A vacuum plasma chamber lies above an aluminium deck. This part carries its front end and closes the front of the RF shield, so it must make electrical contact with deck and shield.

Datum: the chamber's axis, and the front face of its flange.

- **Flange:** 100 mm across, with a 64 mm nose pointing forward. Its face has four M5 threads on a 42 mm radius, at 45 degrees.
- **Four tie rods:** 10 mm across, tapped M5. They end level with the face, 55 mm to each side, above and below the axis.
- **Deck:** 85 mm below the axis, with M5 clearance holes 55 mm to each side, 5 mm forward.
- **Shield:** 126 mm wide inside, roof 68 mm above the axis, top corners cut 8 mm at 45 degrees. Each side has M4 clearance holes 17 mm below and 28 mm above the axis, 5 mm forward.
- **Hood:** its inside is 16.5 mm forward.

Air pushes the flange rearward with 390 N, which must reach the rods through this part. We need 80 a year.

The flange and the rods do not touch, so a plate in front of both has to link them. I mill it from 6061-T6 plate and leave it bare for RF contact.

It is 126 wide and 153 high, which fills the shield. The top corners are cut 8.5, so they clear the shield's bends. A 64.2 bore locates the nose, and eight 5.5 holes take the flange and rod screws.

Each rod takes 390/4 = 97 N, at 77.8 − 42 = 36 mm from the nearest flange screw. If only a strip 20 wide carried that, less its hole, the stress would be 6 × 97 × 36 / (14.5 × 10²) = 14 MPa. Strength therefore does not set the thickness.

The edge threads do. M5 threads for the deck, 10 deep, keep 2.5 of metal on each side in a 10 mm plate. The M4 threads for the shield are 8 deep. Screw heads 5 high still clear the hood by 1.5.

The part in build123d (millimetres):

```python
"""Front stand. Its origin is on the chamber's axis, in the plate's front face, 10 forward of the flange's face; y points down and z rearward."""

from build123d import *

LEFT, RIGHT, FRONT, BACK, DOWN, UP = (-1, 0, 0), (1, 0, 0), (0, -1, 0), (0, 1, 0), (0, 0, -1), (0, 0, 1)
PITCH = {2: 0.4, 2.5: 0.45, 3: 0.5, 4: 0.7, 5: 0.8, 6: 1, 8: 1.25}  # ISO coarse threads
CLEAR = {2: 2.4, 2.5: 2.9, 3: 3.4, 4: 4.5, 5: 5.5, 6: 6.6, 8: 9}  # clearance holes
CORE_PITCHES = 3
WIDTH = 590
SKIN = 1.5
SEAM = 0.5
HOOD_X = 416
DECK_T = 3
DECK_Z = 312
UNDER_DECK = DECK_Z - DECK_T
AXIS_X, AXIS_Z = (HOOD_X + WIDTH) / 2, 397
NOSE_D = 64
STAND_W, STAND_T, STAND_TOP, STAND_CORNER, FRONT_STAND_Y = 126, 10, 465, 8, 38
STAND_SIDE = [(STAND_W / 2, AXIS_Z - DECK_Z), (STAND_W / 2, AXIS_Z - STAND_TOP + STAND_CORNER + SEAM), (STAND_W / 2 - STAND_CORNER - SEAM, AXIS_Z - STAND_TOP)]
STAND_OUTLINE = STAND_SIDE + [(-x, y) for x, y in STAND_SIDE[::-1]]  # from the axis, y down
FLANGE_T = 28
FLANGE_SCREW_R = 42
FLANGE_Y = FRONT_STAND_Y + STAND_T
STAND_PLAY = 0.2
QUARTZ_L = 334
QUARTZ_PLAY = 0.5
SOCKET_DEPTH = 14
CUSHION_T = 1
QUARTZ_Y = FLANGE_Y + FLANGE_T - SOCKET_DEPTH + CUSHION_T + QUARTZ_PLAY
BLOCK_Y = QUARTZ_Y + QUARTZ_L + QUARTZ_PLAY + CUSHION_T - SOCKET_DEPTH
REAR_STAND_Y = BLOCK_Y - STAND_T
TIE_AT = 55


def at(point, way=UP, across=None):
    return Plane(point, across or (BACK if way[0] else RIGHT), way).location


def sunk(seats, depth):
    return [seat * Pos(0, 0, -depth) for seat in seats]


def within(origin, seats):
    """The seats in the coordinates of a piece that stands at origin."""
    return [origin.inverse() * seat for seat in seats]


def circle(place, radius, count, start=0):
    return [place * Rot(0, 0, start + 360 * k / count) * Pos(radius, 0, 0) for k in range(count)]


def corners(place, width, height):
    return [place * Pos(i * width / 2, j * height / 2, 0) for i in (-1, 1) for j in (-1, 1)]


def pair(place, apart):
    return [place * Pos(i * apart / 2, 0, 0) for i in (-1, 1)]


def on_axis(y, way=BACK):
    return at((AXIS_X, y, AXIS_Z), way)


HOME = Location()
FLANGE_SCREWS = circle(on_axis(FRONT_STAND_Y, FRONT), FLANGE_SCREW_R, 4, 45)
BLOCK_SCREWS = corners(on_axis(REAR_STAND_Y, FRONT), 84, 80)
TIE_SCREWS = [s for place in (on_axis(FRONT_STAND_Y, FRONT), on_axis(BLOCK_Y)) for s in corners(place, 2 * TIE_AT, 2 * TIE_AT)]
STAND_MIDDLES = (FRONT_STAND_Y + STAND_T / 2, REAR_STAND_Y + STAND_T / 2)
STAND_SCREWS = [s for y in STAND_MIDDLES for s in pair(at((AXIS_X, y, UNDER_DECK), DOWN), 110)]
SHIELD_SCREWS = [at((AXIS_X + way[0] * (STAND_W / 2 + SKIN), y, z), way) for y in STAND_MIDDLES for way in (LEFT, RIGHT) for z in (380, 425)]
HIGH = (Align.CENTER, Align.CENTER, Align.MAX)
CUT = Mode.SUBTRACT


def drill(seats, d, depth=12, origin=HOME):
    """Holes from the seats into a piece that stands at origin."""
    with Locations(*within(origin, seats)):
        Cylinder(d / 2, depth, align=HIGH, mode=CUT)


def tap(seats, d, depth, pitch=None):
    """Blind threads, with their deeper core holes."""
    pitch = pitch or PITCH[d]
    drill(seats, round(d - pitch, 1), depth + CORE_PITCHES * pitch)
    drill(seats, d, depth)


def stand_holes(y):
    """The seats of the plain holes of the stand at y, and the threads in its edges."""
    near = lambda seats: within(on_axis(y), [s for s in seats if y - 1 <= s.position.Y <= y + STAND_T + 1])
    edges = [(near(sunk(STAND_SCREWS, DECK_T)), 5, 10), (near(sunk(SHIELD_SCREWS, SKIN)), 4, 8)]
    return near(FLANGE_SCREWS + BLOCK_SCREWS + TIE_SCREWS), edges


y = FRONT_STAND_Y
bore = NOSE_D

plain, edges = stand_holes(y)
with BuildPart() as plate:
    with BuildSketch():
        Polygon(*STAND_OUTLINE, align=None)
        Circle((bore + STAND_PLAY) / 2, mode=CUT)
    extrude(amount=STAND_T, dir=UP)
    drill(plain, CLEAR[5])
    for holes in edges:
        tap(*holes)

result = plate.part
```
